Lines 1 and 8 of an RJ45 socket each need a spring contact between the plug's blade and a circuit board. Datum: height from the middle of the port's face, depth from that face, in mm.

- Board: front face at depth 10.2, 1.6 thick, hole 0.7 across at height 4.6. Soldered at the back.
- A comb guides the free end in a slot 0.6 wide, from depth 8.3 to 10.2, with its floor at height 0.78. The end rests on this floor.
- An insulating roof lies above height 6.2. The housing's front wall ends at depth 1.6.
- Above the comb, at the same depths, the contact passes a window from height 3.2 to 5.3.
- The next line is 1.02 away.
- The plug enters from the front and lifts the contact by about 0.5. It must press back with at least 0.98 N, through 750 matings.
- Dry rooms, −20 to +70 °C.
- Two per jack: 1,000,000 a year.

A long spring is needed in a short port, so the wire goes forward, folds, and comes back. It is phosphor bronze, 0.5 mm across and spring temper, with gold on nickel for the 750 matings.

The tail passes the board at height 4.6 and stands 0.6 mm out for solder. Ahead of the board the wire rises to 5.9, just under the roof. It folds about 3.3 mm behind the port's face and slopes back at 27° to a tip at depth 9, height 1.0, on the comb's floor. The plug's blade meets this slope and lifts it. The whole length from the board to the blade shares the bending.

All bends have a centreline radius of 1.25 mm, so the inner radius is 1.0 mm, two wire diameters. That can be formed without cracking the wire.

I estimate 1.04 to 2.1 N over the plug's tolerance, at up to 830 MPa. Both need a test, and the wire should have a strength of about 1,000 MPa.

The part in FreeCAD (millimetres):

```python
"""Outer contact."""

from math import radians, sin, tan
import FreeCAD as App
import Part
from FreeCAD import Vector

wire_d, leg_angle, tip_y = 0.5, 27, 9
fold_r = 1.25
fold_y = 4.6
crown_z = 5.9
jogs = {"Outer": (0, 4.6, 5.3, 7.7), "Even": (0.65, 3.8, 5.3, 7.7), "Odd": (-0.65, 5.2, 6.2, 8.2)}  # to x and z, from y to y
board_y = 10.2
board_t = 1.6
tail_out = 0.6
board_back = board_y + board_t


def contact_corners(kind):
    """The wire from its tail, over the jog and round the fold, to its tip."""
    x, z, jog_y, jog_end = jogs[kind]
    apex = fold_y - fold_r / tan(radians(leg_angle / 2))
    return [Vector(x, board_back + tail_out, z), Vector(x, jog_end, z), Vector(0, jog_y, crown_z), Vector(0, apex, crown_z), Vector(0, tip_y, crown_z - (tip_y - apex) * tan(radians(leg_angle)))]


def rounded_path(points, radius):
    """A wire through the points, with an arc at each inner corner."""
    edges = []
    start = points[0]
    for before, corner, after in zip(points, points[1:], points[2:]):
        back = (before - corner).normalize()
        ahead = (after - corner).normalize()
        inward = (back + ahead).normalize()
        half = back.getAngle(ahead) / 2
        setback = radius / tan(half)
        arc_start = corner + back * setback
        arc_mid = corner + inward * (radius / sin(half) - radius)
        arc_end = corner + ahead * setback
        edges.append(Part.makeLine(start, arc_start))
        edges.append(Part.Arc(arc_start, arc_mid, arc_end).toShape())
        start = arc_end
    edges.append(Part.makeLine(start, points[-1]))
    return Part.Wire(edges)


kind = "Outer"

corners = contact_corners(kind)
path = rounded_path(corners, fold_r)
profile = Part.Wire([Part.makeCircle(wire_d / 2, corners[0], Vector(0, -1, 0))])
contact = path.makePipeShell([profile], True, False)

result = contact
Part.show(result)
```
